- Stores charge across the 12 V supply of a logic card, close to where it is used: 3.3 µF.
- Two leads go into 0.8 mm holes, 2.5 mm apart. Datum: midway between the holes, on the card's top face.
- The card is 1.6 mm thick, and leads may show up to 2 mm below it.
- The nearest neighbour is 3 mm from the datum. Free height is 13 mm.
- Solder must be able to rise through the holes, so no coating may enter them.
- 400 a year, inserted by hand.

Floor space is short and height is not, so the part stands up. A sintered tantalum bead packs 3.3 µF into a few millimetres. I take a 35 V rating, so that 12 V is about a third of it, because tantalum fails short when overstressed.

The bead is dipped in epoxy, which gives it a round head of 4.8 mm. That leaves 0.6 mm to the nearest neighbour. Below the head it narrows to a flat neck, 3.6 x 1.4 mm, just wide enough to cover both leads. The coat ends 0.25 mm above the card and stays out of the holes.

The coated body is 7.6 mm high, so its top is at 7.85 mm. The leads are 0.5 mm wire, trimmed 1.3 mm below the card.

Both leads look alike, and a tantalum bead put in backwards across 12 V fails short and can burn. So the head carries a printed +, 1.5 mm high and wide, above the positive lead. That lead is 1.25 mm from the middle, so the + stays 0.5 mm to its own side and can't be taken for the other lead's. The positive lead goes into the hole on the +12 V track, which the card's assembly drawing has to show.

The part in CadQuery (millimetres):

```python
"""Green capacitor."""

from math import radians, sin
import cadquery as cq

BOARD_T = 1.6
LEAD_D = 0.5
LEAD_OUT = 1.3  # trimmed leads under the board
LEAD_END = -BOARD_T - LEAD_OUT  # every part is drawn with the board's top at z = 0
RADIAL_SPAN, RADIAL_LIFT = 2.5, 0.5
GREEN_D = 4.8
GREEN_H = 7.6  # the + printed on the head, above the positive lead, isn't drawn
NECK_W, NECK_T = 3.6, 1.4


def on_leads(body, lean):
    """A dipped body on its two leads, bent over by lean."""
    leads = (
        cq.Workplane("XY", origin=(0, 0, LEAD_END))
        .rarray(RADIAL_SPAN, 1, 2, 1)
        .circle(LEAD_D / 2)
        .extrude(RADIAL_LIFT + NECK_T / 2 - LEAD_END)
    )
    return (
        body.translate((0, 0, -LEAD_D / 2))
        .rotate((0, 0, 0), (1, 0, 0), lean)
        .translate((0, 0, RADIAL_LIFT + sin(radians(lean)) * NECK_T / 2))
        .union(leads)
    )


diameter = GREEN_D
height = GREEN_H
lean = 0

radius = diameter / 2
waist = height - radius
sections = []
for share in (0, 0.35, 0.7, 1):  # a flat neck over the leads swells into the round head
    swell = sin(radians(90 * share)) ** 2
    section = cq.Workplane("XY", origin=(0, 0, share * waist)).ellipse(
        (NECK_W + swell * (diameter - NECK_W)) / 2,
        (NECK_T + swell * (diameter - NECK_T)) / 2,
    )
    sections.append(section.val())
bead = cq.Workplane(obj=cq.Solid.makeLoft(sections))
head = cq.Workplane("XY", origin=(0, 0, waist)).sphere(radius, angle1=0, angle2=90)

result = on_leads(bead.union(head), lean)
```
